About 250 L/min has to go up through a pool cleaner's outlet, both to vacuum and to press it onto the floor. Design the impeller, 20,000 a year. It turns in a duct with a 60 mm bore, on a vertical 6 mm motor shaft that gives 0.12 N m at 2,800 rpm, clockwise seen from above. Measured down from the shaft's end, a flat 2.5 mm from the axis runs for 21.5 mm, and the seal housing begins at 24.7 mm. The duct's bore reaches from 18 mm below the shaft's end to 11 mm above it, and the outlet grille's bars begin 23 mm above. The shaft's end has an M3 thread. Fine sand passes through, in chlorinated water.

Much flow at little pressure calls for a propeller. Four blades, 57.6 mm across, leave about 1.2 mm to the duct, so sand grains don't jam.

The pitch is 48 mm per turn. At 2,800 rpm that is 2.24 m/s through 2,470 mm², or 330 L/min without slip, which leaves a quarter for losses. Each blade spans 64° of the circle, so the four don't overlap and a plain two-part mould can draw them, parted along the middle of each blade.

Blades are 2.3 mm thick at the hub, where they bend most, and 2 mm at the tip. Along the axis the hub end measures 3.5 mm, but the blade stands at about 50° there. PP with 30% glass takes up hardly any water and keeps them stiff.

The hub is 13 mm across and 21 mm long, on the shaft's flat, which carries the torque. A 2.5 mm cap closes its top over the shaft's end, and one M3 screw through it holds the impeller down.

The part in CadQuery (millimetres):

```python
"""Impeller. z up, on the shaft's axis; the shaft's end is at z = 209."""

import math
import cadquery as cq

WALL = 2.5
DRAFT, LEAST_DRAFT = 1, 0.55  # degrees, on moulded faces; the least on ribs, bosses and bores
CLEAR = {2.9: 3.2, 3: 3.4, 3.5: 3.9, 4.2: 4.6}
PUMP_SHAFT_D = 6
IMPELLER_R, IMPELLER_Z, IMPELLER_PITCH, BLADES = 28.8, (188, 209), 48, 4


def tan(degrees):
    return math.tan(math.radians(degrees))


def polar(radius, degrees, centre=(0, 0)):
    return centre[0] + radius * math.cos(math.radians(degrees)), centre[1] + radius * math.sin(math.radians(degrees))


def turned(*outline):
    """A (radius, height) outline, revolved about z."""
    return cq.Workplane("XZ").polyline(outline).close().revolve(360, (0, 0, 0), (0, 1, 0))


def post(d, height, draft=0.0, start=0.0):
    """A round boss or hole of diameter d at start, that narrows toward height."""
    return turned((0, start), (d / 2, start), (d / 2 - abs(height - start) * tan(draft), height), (0, height))


def flatted(d, flat, z0, z1, draft=0.0):
    """A bore with a flat, toward +x, at that distance from its axis. It has those sizes at z1 and widens toward z0."""
    more = abs(z1 - z0) * tan(draft)
    beyond_flat = (
        cq.Workplane("XZ")
        .polyline([(flat + more, z0), (d, z0), (d, z1), (flat, z1)])
        .close()
        .extrude(d, both=True)
    )
    return post(d, z0, -draft, start=z1).cut(beyond_flat)


def blade(reach=0.0, thick=2.0):
    """A screw surface of even pitch; with a reach, all that lies under its middle."""
    loops, sweep_angle = [], 64
    for a in (sweep_angle * (k / 4 - 0.5) for k in range(5)):
        z = IMPELLER_Z[0] + 11 + IMPELLER_PITCH * a / 360
        inner, outer = polar(5.5, a), polar(IMPELLER_R + 2, a)
        loops.append([
            (*inner, z - thick * 0.9 - reach),
            (*outer, z - thick / 2 - reach),
            (*outer, z + thick / 2 * (not reach)),
            (*inner, z + thick * 0.9 * (not reach)),
        ])
    wires = [cq.Wire.makePolygon([cq.Vector(*p) for p in loop], close=True) for loop in loops]
    return cq.Workplane(obj=cq.Solid.makeLoft(wires, False))


def around(part):
    """The part, repeated about z for each blade."""
    copies = [
        solid.rotate(cq.Vector(0, 0, 0), cq.Vector(0, 0, 1), 360 * k / BLADES)
        for k in range(BLADES)
        for solid in part.solids().vals()
    ]
    return cq.Workplane(obj=cq.Compound.makeCompound(copies))


z0, z1 = IMPELLER_Z
result = (
    around(blade())
    .intersect(post(2 * IMPELLER_R, z1, start=z0))
    .union(turned((0, z0), (6.5, z0), (6.25, z1), (4.5, z1 + WALL), (0, z1 + WALL)))
    .union(around(blade(reach=30).intersect(post(13.2, z1, -DRAFT, start=z0))))  # under a blade the hub's draft runs downward
    .cut(flatted(PUMP_SHAFT_D + 0.02, 2.51, z0 - 1, z1, LEAST_DRAFT))
    .cut(post(CLEAR[3], z1 + 4, start=z0))
)
```
